Two of these join a valve coil's fine wire to its supply leads. Distances are from the coil's axis towards the rear; heights are from the lead's centreline.

- The plastic bobbin has a slot for each, open downwards at height 1.5: 0.6 mm wide, 2 long, right through 3 mm of plastic, centred at 21. The terminal must stay there unaided while it is soldered and moulded in.
- The slots are 5 mm apart side by side.
- Coil wire: 0.53 mm, lying against one face at height 0, between 17 and 23; soldered.
- Lead: AWG20 stranded, arriving from the rear at height 0. Its insulation ends at 28, with 3 mm stripped; soldered.
- The winding's surface is at 17.75; keep at least 1.5 mm clear of it.
- Current: 1.6 A continuous, 6.7 A for 150 ms.
- Up to about 106 °C, sealed in resin.
- 6,000 a year.

Two solder joints and a push fit can all lie in one plane, so the terminal is a flat blank. At 6,000 a year it is stamped from 0.6 mm brass C260 at one stroke and tinned for soldering.

The bar is 3 mm high and runs from 19.5 to 28, which leaves 1.75 mm to the winding. Its smallest section, across the fork's two prongs, is 1.9 × 0.6 = 1.14 mm², so even the pulse is only 5.9 A/mm².

The rear end is a fork, 1.1 mm wide and 3 long, as long as the stripped end. The strands lie in it on the lead's centreline. They are about 1 mm across, so the fork sets their height but doesn't grip them, and its faces are open: the soldering jig must hold the lead by its insulation until the solder sets. The fork's mouth is chamfered.

A tang 2 mm wide and 2.2 high goes up into the slot and ends inside it. A barb on each side stands out 0.25 mm and bites into the plastic, which keeps the terminal in place until the resin does.

CAD program (OpenSCAD, mm):

```openscad
// Terminal.

$fn = 96;

EDGE = 0.3;  // broken edges
TERMINAL_T = 0.6;
TERMINAL_W = 3;
TERMINAL_Y = 19.5;
TERMINAL_END_Y = 28;
TANG_Y = 21;
TANG_W = 2;
TANG_H = 2.2;
BARB = 0.25;  // barbs that bite into the bobbin
BARB_Z = 0.9;
FORK_W = 1.1;  // each terminal ends in a fork, which takes the lead's stripped end for soldering
FORK_L = 3;
FORK_Y = TERMINAL_END_Y - FORK_L;

// Bar from the wire's end to a fork for the lead, with a barbed tang for the bobbin; x runs to the rear from the coil's axis.
module terminal_outline() {
    h = TERMINAL_W / 2;
    half = TANG_W / 2;
    prong = [
        [FORK_Y, FORK_W / 2],
        [TERMINAL_END_Y - EDGE, FORK_W / 2],
        [TERMINAL_END_Y, FORK_W / 2 + EDGE],
        [TERMINAL_END_Y, h]
    ];
    flank = [
        [half, h],
        [half, h + BARB_Z],
        [half + BARB, h + BARB_Z],
        [half - BARB, h + TANG_H]
    ];
    polygon([
        [TERMINAL_Y, -h],
        for (i = [len(prong) - 1 : -1 : 0]) [prong[i][0], -prong[i][1]],
        for (p = prong) p,
        for (p = flank) [TANG_Y + p[0], p[1]],
        for (i = [len(flank) - 1 : -1 : 0]) [TANG_Y - flank[i][0], flank[i][1]],
        [TERMINAL_Y, h]
    ]);
}

module terminal() {
    linear_extrude(height = TERMINAL_T)
        terminal_outline();
}

terminal();
```
